- One of two side legs that raise a patient's calf support from a base; 800 a year.
- Datum: the lower pivot, a 9.95 mm journal. Angles are measured below the line to the upper pivot.
- Upper pivot: M8 clamp bolt, 300 mm away. Two 4 mm dowels are pressed in there, 12 mm back toward the datum and 5 mm to each side of the line.
- A fixed bolt with a 5 mm tip locks the leg when flat and from 30 to 90° in 10° steps.
- A fixed 4 mm pin, 25 mm from the datum, limits the swing to 90°.
- Two M3 cable clips at 130 and 240 mm, 6 mm below the line.
- Load: 40 N m at the lower pivot, in the leg's plane.
- Wiped clean indoors.

All the work lies in one plane, so a flat 304 plate does it, laser-cut and passivated. At 25 x 5 mm the section is 5 x 25² / 6 = 521 mm³, and 40 N m gives 77 MPa in the plain leg.

The locking holes set the size of the foot. Holes of 5.1 mm every 10° would run into each other below a radius of 29 mm. I put them at 39 mm, which leaves 1.7 mm between neighbours, and carry them in a quadrant of 45 mm radius cut in one piece with the leg. The stop pin runs in a 4.3 mm curved slot inside that arc, and the slot's ends stop the swing.

That slot weakens the foot: above its upper end only 10.5 mm of the leg is left. With the leg flat, locking bolt and pivot each take 40 N m / 39 mm = 1.03 kN, which makes 25.6 N m at the slot, 25 mm out. The 10.5 mm alone would see 280 MPa, and 304 yields at about 210. But the quadrant also ties the pivot to the leg, round the slot's lower end. Say it took the whole 1.03 kN alone. Beside the slot's lower end only 8.2 mm is left, but the middle of that neck is just 6.1 mm off the pivot's line of force: 6.3 N m and the direct load make about 140 MPa. From there the band is 17.8 mm wide. Through the 30° locking hole its section is 199 mm³, 30.2 mm off that line, and 31 N m makes 156 MPa. The foot holds, with less in hand than the plain leg.

The head widens to 30 mm round the clamp bolt. The pivot is reamed to 10 mm, and it is made in one jig with the locking and dowel holes, because their positions set the angle and both legs must agree.

The program also cuts a 7 x 4 mm slot on the line, 52 mm from the datum. Nothing uses it, so leave it out of the cut.

CAD program (CadQuery, mm):

```python
"""Strut."""

import math
import cadquery as cq

STRUT_L = 300
STRUT_T = 5
STRUT_W = 25
STRUT_HEAD_R = 15
QUADRANT_R, QUADRANT_SPAN = 45, (-101, -15)
INDEX_R, INDEX_HOLE, INDEX_STEPS = 39, 5.1, (0, 30, 40, 50, 60, 70, 80, 90)
STOP_R = 25
STOP_SLOT = 4.3
SHAFT_NECK = 10
STRUT_CLIPS = [(x, -6) for x in (130, 240)]
CLAMP_BOLT = 8
DISC_PINS = [(-12, y) for y in (-5, 5)]


def sin(angle):
    return math.sin(math.radians(angle))


def cos(angle):
    return math.cos(math.radians(angle))


def polar(radius, angle):
    return radius * cos(angle), radius * sin(angle)


low, high = QUADRANT_SPAN
quadrant = (
    cq.Workplane("XY")
    .lineTo(*polar(STRUT_W / 2, 195))
    .lineTo(*polar(QUADRANT_R, low))
    .threePointArc(polar(QUADRANT_R, (low + high) / 2), polar(QUADRANT_R, high))
    .close()
    .extrude(STRUT_T)
    .edges("|Z")
    .edges("<Y")
    .fillet(7)
)
arm = cq.Workplane("XY").center(STRUT_L / 2, 0).slot2D(STRUT_L + STRUT_W, STRUT_W).extrude(STRUT_T)
head = cq.Workplane("XY").center(STRUT_L, 0).circle(STRUT_HEAD_R).extrude(STRUT_T)

start, end = -max(INDEX_STEPS) + 0.3, -0.3
inner, outer = STOP_R - STOP_SLOT / 2, STOP_R + STOP_SLOT / 2
stop_slot = (
    cq.Workplane("XY", origin=(0, 0, -1))
    .moveTo(*polar(outer, start))
    .threePointArc(polar(outer, (start + end) / 2), polar(outer, end))
    .tangentArcPoint(polar(inner, end), relative=False)
    .threePointArc(polar(inner, (start + end) / 2), polar(inner, start))
    .tangentArcPoint(polar(outer, start), relative=False)
    .close()
    .extrude(STRUT_T + 2)
)
slot = cq.Workplane("XY", origin=(52, 0, -1)).slot2D(7, 4).extrude(STRUT_T + 2)

strut = quadrant.union(arm).union(head).cut(stop_slot).cut(slot)

result = (
    strut.faces(">Z")
    .workplane(origin=(0, 0, 0))
    .pushPoints([(STRUT_L, 0)])
    .hole(CLAMP_BOLT + 0.3)
    .pushPoints([(0, 0)])
    .hole(SHAFT_NECK)
    .pushPoints([polar(INDEX_R, -step) for step in INDEX_STEPS])
    .hole(INDEX_HOLE)
    # M3, threaded right through
    .pushPoints(STRUT_CLIPS)
    .hole(3)
    # Reamed two hundredths under the dowel that is pressed into it.
    .pushPoints([(STRUT_L + x, y) for x, y in DISC_PINS])
    .hole(4 - 0.02)
)
```
